The support carries a level glass-handling arm and its drive. Datum is the upright shoulder axis and the hands' middle plane. A second support, the same part turned over, carries the upper arm and meets this one at that plane. The lift's face stands 560 mm back, with M10 screws at ±40 mm and 40, 130 and 210 mm down, and 8 mm dowels on the centre line at 40 and 210 mm. A 25 mm hole on the centre line, 130 mm down, passes the cables. A reducer (115 mm body, 147 mm flange, twelve M5 on 132 mm) seats 260.5 mm down. A motor plate of 90 x 156 mm sits 290 mm back and 297 mm down; a shaft bridge sits under the reducer, 329 mm down. Each is screwed on from below with four M6: the plate's at ±26 mm along and ±69 mm across from its middle, the bridge's 8 mm ahead of the axis and 30 mm behind it, at ±70 mm. The motor stands 97 mm up from its plate, is 50 mm across at the top with a 3 mm chamfer round its edge, and slides 3.5 mm either way to tension its belt. Glass reaches 500 mm back, from 50 mm below the plane upward. The arm's inner link turns over the support, its underside 238 mm down and its round end 93 mm in radius. The arm's stop lugs sweep a 142 mm radius down to 235 mm, and meet two M8 buffers seated 110 mm back, 220 mm down and 22 mm off centre. The arm twists the support with 0.36 kN m. Eighty a year.

The shape has to dip under the glass, hold a drive inside and resist twist. A sand casting in A356 gives that hollow, stepped form in one piece, and 80 a year justify a pattern.

The top is cast 240 mm down near the shoulder, then rises from 150 mm back, outside the lugs' sweep. It meets an upright throat at 535 mm, which clears the glass by 34 mm.

Left as cast, the top would lie only 2 mm under the turning inner link, which is as cast too. Each can stray by about 1 mm, which would use up the gap, so under the link the top is milled to 241 mm down along with the reducer's seat. The link's round end would pass the front of the buffers' boss by 2 mm too, so that front is milled back from 95 to 96 mm from the axis in the same setting. Both gaps are then 3 mm, and still 2 mm if the link strays. Cast skin that lies deeper than the cut may stay.

Side walls are 9 mm and the back wall 25 mm, for the M10 threads. The underside is open for reducer belt, motor and bridge, which sit on cast ledges. Its rim has 17 M4 threads, because a lid must close it: as an open channel the section's twist constant is about 0.1 x 10⁶ mm⁴, and with a 3 mm lid about 15 x 10⁶ mm⁴.

The reducer's seat is 14.5 mm thick. A boss holds both buffers, and an oval hand hole in each side wall reaches the motor's plug. Under a sloping wall of 11 mm the motor's top would clear the ceiling by 2 mm, but by only 0.5 mm when it is slid forward to slacken the belt, and a sand casting strays by more. So the sloping wall is 8 mm, which leaves 4.8 mm over the motor, and 3.3 mm when it is slid forward. Rim, back, joint face and seats are machined, and so are the top and the boss's front where the link passes.

The part in CadQuery (millimetres):

```python
"""Arm support."""

from itertools import product as combinations
from math import cos, pi, radians, sin, sqrt
import cadquery as cq

SIDES = (-1, 1)


def grid(*values):
    return list(combinations(*values))


def both(*values):
    return [side * v for v in values for side in SIDES]


def row(count, pitch, middle=0):
    return [middle + (k - (count - 1) / 2) * pitch for k in range(count)]


def polar(radius, angles):
    return [(radius * cos(radians(a)), radius * sin(radians(a))) for a in angles]


def bolt_circle(diameter, count):
    return polar(diameter / 2, [360 * k / count for k in range(count)])


def pitch_radius(teeth):
    return teeth * BELT_PITCH / (2 * pi)


def belt_span(teeth, length):
    """The distance between two pulleys on which an endless belt is taut."""
    first, second = map(pitch_radius, teeth)
    free = length - pi * (first + second)
    return (free + sqrt(free ** 2 - 8 * (first - second) ** 2)) / 4


PITCH = {4: 0.7, 8: 1.25, 10: 1.5}  # ISO metric coarse
TAP_DRILL = {4: 3.3, 8: 6.8, 10: 8.5}
LEAD_IN = 0.5
DOWEL_LENGTH = 24
DOWEL_TIGHT = 7.98
LID = 3.04
DRAFT = 1
STOCK = 3
BELT_PITCH = 8
MOTOR_TEETH = 22
INPUT_TEETH = 33
ARM_BUFFER = (32, 32, 8, 10)
COLUMN_Y = 768
BOX_FRONT = -208
SHOULDER_D = 186
SUPPORT_TOP, SUPPORT_BOTTOM, SUPPORT_BACK, SUPPORT_WALL = -240, -360 + LID, COLUMN_Y + BOX_FRONT, 9
SUPPORT_THROAT, SUPPORT_KNEE_X, SUPPORT_HEEL_X, SUPPORT_HEEL_Z, SUPPORT_BACK_WALL = (535, -63), 150, 365, -262, 25
SUPPORT_BLEND = 6
SUPPORT_SCREWS, SUPPORT_DOWELS, SUPPORT_CABLE_Z, SUPPORT_CABLE_HOLE = grid(both(40), (-40, -130, -210)), grid([0], (-40, -210)), -130, 25
SUPPORT_LID_SCREWS = [*polar((SHOULDER_D - SUPPORT_WALL) / 2, row(3, 45, 180)), *grid(row(7, 55, 185), both((SHOULDER_D - SUPPORT_WALL) / 2))]  # the lid closes the support to a box
PLUG_AT, PLUG_SIZE = (408, -214), (82, 26)
LEDGE_Y, LEDGE_THICK, BRIDGE_LEDGE_XS, SUPPORT_CEILING = 60, 20, (-20, 42), SUPPORT_TOP - 11
INNER_Z = -238
LINK_CUT = 1  # milled off the top and the buffers' boss where the inner link turns
ARM_STOP_XS = (95, 134)
ARM_STOP_HALF = 22
ARM_STOP_TOP = -202
ARM_BUFFER_AT = (110, -220)
WAVE_FLANGE = 147
WAVE_BODY = 115
WAVE_OUT_Z = 25
WAVE_PILOT = 2.5
WAVE_SEAT_THICK = 14.5
WAVE_SCREWS = bolt_circle(132, 12)
WAVE_Z = INNER_Z + WAVE_PILOT - WAVE_OUT_Z
ARM_BELT_LENGTH = 800
ARM_MOTOR_Z = -297
ARM_MOTOR_X = belt_span((INPUT_TEETH, MOTOR_TEETH), ARM_BELT_LENGTH)
MOUNT_SCREWS = grid(both(26), both(69))
BRIDGE_Z = -329
BRIDGE_SCREWS = grid((-8, 30), both(70))


def underside(z):
    """A workplane that looks down; its y is reversed."""
    return cq.Workplane(cq.Plane(origin=(0, 0, z), xDir=(1, 0, 0), normal=(0, 0, -1)))


def holes(face, d, depth, points):
    return face.pushPoints(points).circle(d / 2).extrude(-depth)


def tapped(face, d, depth, points, run_on=3):
    """Blind threads; the tap drill runs some pitches on."""
    return holes(face, d, depth, points).union(holes(face, TAP_DRILL[d], depth + run_on * PITCH[d], points))


def reamed(face, d, depth, points):
    return holes(face, d, depth, points).union(holes(face, round(d) - 0.2, depth + 2, points))


def nose(d, length, bottom):
    """A block with a round front, from the joint face down."""
    return (
        cq.Workplane("XY")
        .moveTo(0, -d / 2)
        .lineTo(length, -d / 2)
        .lineTo(length, d / 2)
        .lineTo(0, d / 2)
        .threePointArc((-d / 2, 0), (0, -d / 2))
        .close()
        .extrude(bottom)
    )


def support_body():
    """As cast, parted on its middle plane."""
    half, stock = SHOULDER_D / 2, STOCK + 1.5
    slope = (SUPPORT_HEEL_Z - SUPPORT_BOTTOM) / (SUPPORT_BACK - SUPPORT_HEEL_X)
    side = [(-half - 5, SUPPORT_TOP), (-half - 5, SUPPORT_BOTTOM - stock), (SUPPORT_HEEL_X - stock / slope, SUPPORT_BOTTOM - stock), (SUPPORT_BACK + stock, SUPPORT_HEEL_Z + stock * slope),
            (SUPPORT_BACK + stock, stock), (SUPPORT_THROAT[0], stock), SUPPORT_THROAT, (SUPPORT_KNEE_X, SUPPORT_TOP)]
    knee_and_throat = cq.selectors.BoxSelector(
        (SUPPORT_KNEE_X - 1, SUPPORT_TOP - 1, -1), (SUPPORT_THROAT[0] + 1, SUPPORT_THROAT[1] + 1, 1)
    )
    profile = cq.Sketch().polygon([*side, side[0]]).vertices(knee_and_throat).fillet(30)
    body = (
        cq.Workplane("XZ")
        .placeSketch(profile)
        .extrude(half, taper=DRAFT)
        .mirror("XZ", union=True)
        .faces("|Y")
        .edges()
        .filter(lambda e: -half < e.Center().x < SUPPORT_BACK and SUPPORT_BOTTOM < e.Center().z < 0)
        .fillet(SUPPORT_BLEND)
    )
    stop_bottom = SUPPORT_TOP - 8
    stop = (
        cq.Workplane("XZ", origin=(sum(ARM_STOP_XS) / 2, 0, (stop_bottom + ARM_STOP_TOP) / 2))
        .placeSketch(cq.Sketch().rect(ARM_STOP_XS[1] - ARM_STOP_XS[0], ARM_STOP_TOP - stop_bottom).vertices().fillet(4))
        .extrude(ARM_STOP_HALF, taper=DRAFT)
        .mirror("XZ", union=True)
    )
    return body.union(stop)


def support_room():
    half, back, seat_z = SHOULDER_D / 2 - SUPPORT_WALL, SUPPORT_BACK - SUPPORT_BACK_WALL, WAVE_Z - WAVE_SEAT_THICK
    low, mouth = SUPPORT_BOTTOM - 6, SUPPORT_HEEL_X - 11
    side = [(-half - 5, seat_z), (-half - 5, low), (mouth, low), (mouth, SUPPORT_BOTTOM + 7), (back, SUPPORT_HEEL_Z), (back, SUPPORT_THROAT[1] - 9),  # from here the ceiling slopes down over the motor
            (SUPPORT_KNEE_X - 5, SUPPORT_CEILING), (half + 16, SUPPORT_CEILING), (half, seat_z)]
    rounded = cq.selectors.BoxSelector((half - 1, SUPPORT_BOTTOM, -1), (back + 1, 0, 1))
    profile = cq.Sketch().polygon([*side, side[0]]).vertices(rounded).fillet(6)
    room = (
        cq.Workplane("XZ", origin=(0, half, 0))
        .placeSketch(profile)
        .extrude(2 * half)
        .faces("|Y")
        .edges()
        .fillet(3)
        .intersect(nose(2 * half, SUPPORT_BACK, low))
    )
    for xs, z in ((BRIDGE_LEDGE_XS, BRIDGE_Z), (row(2, 76, ARM_MOTOR_X), ARM_MOTOR_Z)):  # ledges for the bridge and the motor mount
        room = room.cut(
            cq.Workplane("XY", origin=(sum(xs) / 2, 0, z))
            .pushPoints([(0, y) for y in both(LEDGE_Y + 15)])
            .box(xs[1] - xs[0], 30, LEDGE_THICK, centered=(True, True, False))
        )
    return room


def plug_windows():
    """Hand holes to the motor plug, in both side walls."""
    return (
        cq.Workplane("XZ", origin=(0, SHOULDER_D / 2, 0))
        .center(*PLUG_AT)
        .slot2D(*PLUG_SIZE, 90)
        .extrude(SHOULDER_D)
    )


def wave_seat():
    """The flange's recess and the body's bore with its lead-in."""
    flange, bore, bottom = (WAVE_FLANGE + 3) / 2, WAVE_BODY / 2, WAVE_Z - WAVE_SEAT_THICK
    return (
        cq.Workplane("XZ")
        .polyline([(0, bottom), (bore, bottom), (bore, WAVE_Z - LEAD_IN), (bore + LEAD_IN, WAVE_Z),
                   (flange, WAVE_Z), (flange, SUPPORT_TOP), (0, SUPPORT_TOP)])
        .close()
        .revolve(360, (0, 0, 0), (0, 1, 0))
    )


back_face = cq.Workplane("YZ", origin=(SUPPORT_BACK, 0, 0))
stop_face = cq.Workplane("XZ", origin=(0, -ARM_STOP_HALF, 0))
buffer_thread = tapped(stop_face, ARM_BUFFER[2], ARM_BUFFER[3] + 2, [ARM_BUFFER_AT])
link_room = cq.Workplane("XY", origin=(-SHOULDER_D, 0, SUPPORT_TOP - LINK_CUT)).box(
    SHOULDER_D + ARM_STOP_XS[0] + LINK_CUT, 2 * SHOULDER_D, LINK_CUT - SUPPORT_TOP, centered=(False, True, False)
)

result = (
    support_body()
    .intersect(nose(SHOULDER_D, SUPPORT_BACK, SUPPORT_BOTTOM))  # rim, back and joint face are milled
    .cut(link_room)  # so are top and boss, clear of the link
    .cut(support_room())
    .cut(plug_windows())
    .cut(wave_seat())
    .cut(holes(cq.Workplane("XY", origin=(0, 0, WAVE_Z)), 5, WAVE_SEAT_THICK, WAVE_SCREWS))
    .cut(holes(underside(BRIDGE_Z), 6, LEDGE_THICK, BRIDGE_SCREWS))
    .cut(holes(underside(ARM_MOTOR_Z), 6, LEDGE_THICK, [(ARM_MOTOR_X + x, y) for x, y in MOUNT_SCREWS]))
    .cut(tapped(underside(SUPPORT_BOTTOM), 4, 9, SUPPORT_LID_SCREWS))
    .cut(holes(back_face, 10, SUPPORT_BACK_WALL, [(y, z) for y, z in SUPPORT_SCREWS if z < SUPPORT_THROAT[1]]))
    .cut(tapped(back_face, 10, 17.5, [(y, z) for y, z in SUPPORT_SCREWS if z > SUPPORT_THROAT[1]], run_on=2))
    .cut(buffer_thread)
    .cut(buffer_thread.mirror("XZ"))
    .cut(reamed(back_face, DOWEL_TIGHT, DOWEL_LENGTH / 2 + 1, SUPPORT_DOWELS))
    .cut(holes(back_face, SUPPORT_CABLE_HOLE, SUPPORT_BACK_WALL, [(0, SUPPORT_CABLE_Z)]))
)
```
